Four wheels carry a 115 kg circuit breaker on two rails as it is rolled into its compartment by hand.

- The axle stands out from the flat side of the truck, 20 above the rail's running face. The wheel must also keep the truck from wandering sideways off the rail.
- A plain bush, 18 × 20 and 15 long, runs on the axle.
- The axle's head is 24 across and 4 thick. Its inner face is 15.5 from the truck's side.
- The front wheels turn inside a guard. Its walls are 24 ahead of the axle's centre, 24 above it, and 21 out from the truck's side.
- On an uneven floor two wheels may carry everything, 560 N each.
- Slow rolling, dry indoor air.
- We need 4,800 a year.

An axle 20 above the rail gives a tread of 40 diameter. The flange beside it is 46, so it hangs 3 below the running face to hold the truck sideways, and still clears the guard by 1. It sits on the truck's side of the wheel.

I turn the wheel from C45, with tread and bore in one chucking, so that the tread runs true to the bush. The bore is 20 for the pressed-in bush and 15 long, the same as the bush. Between the truck's side and the axle's head that leaves 0.5 of end play. At 560 N the bush carries 560 / (18 × 15) = 2.1 N/mm².

The wheel is 19 wide, but the guard leaves only 21. A recess in the outer face, 26 across and 4 deep, therefore takes in the axle's head, which would otherwise run into the guard's wall. The tread's outer edge is rounded to 1.5.

The part in CadQuery (millimetres):

```python
"""Wheel. Its axis is Z, which points away from the truck; z = 0 is the wheel's face toward the truck's side."""

import cadquery as cq

WHEEL_FLANGE_D = 46
WHEEL_TREAD_D = 40
WHEEL_W = 19
AXLE_D = 18
WHEEL_BUSH = (AXLE_D, 20, 15)

seat = WHEEL_BUSH[1] / 2
result = (
    cq.Workplane("XZ")
    .polyline([
        (seat, 0), (WHEEL_FLANGE_D / 2, 0), (WHEEL_FLANGE_D / 2, 3), (WHEEL_TREAD_D / 2, 4), (WHEEL_TREAD_D / 2, WHEEL_W),
        (13, WHEEL_W), (13, WHEEL_BUSH[2]), (seat, WHEEL_BUSH[2]),
    ])
    .close()
    .revolve(360, (0, 0, 0), (0, 1, 0))
    .edges(cq.selectors.RadiusNthSelector(-1))
    .fillet(0.5)
    .faces(">Z")
    .edges(cq.selectors.RadiusNthSelector(-1))
    .fillet(1.5)
)
```
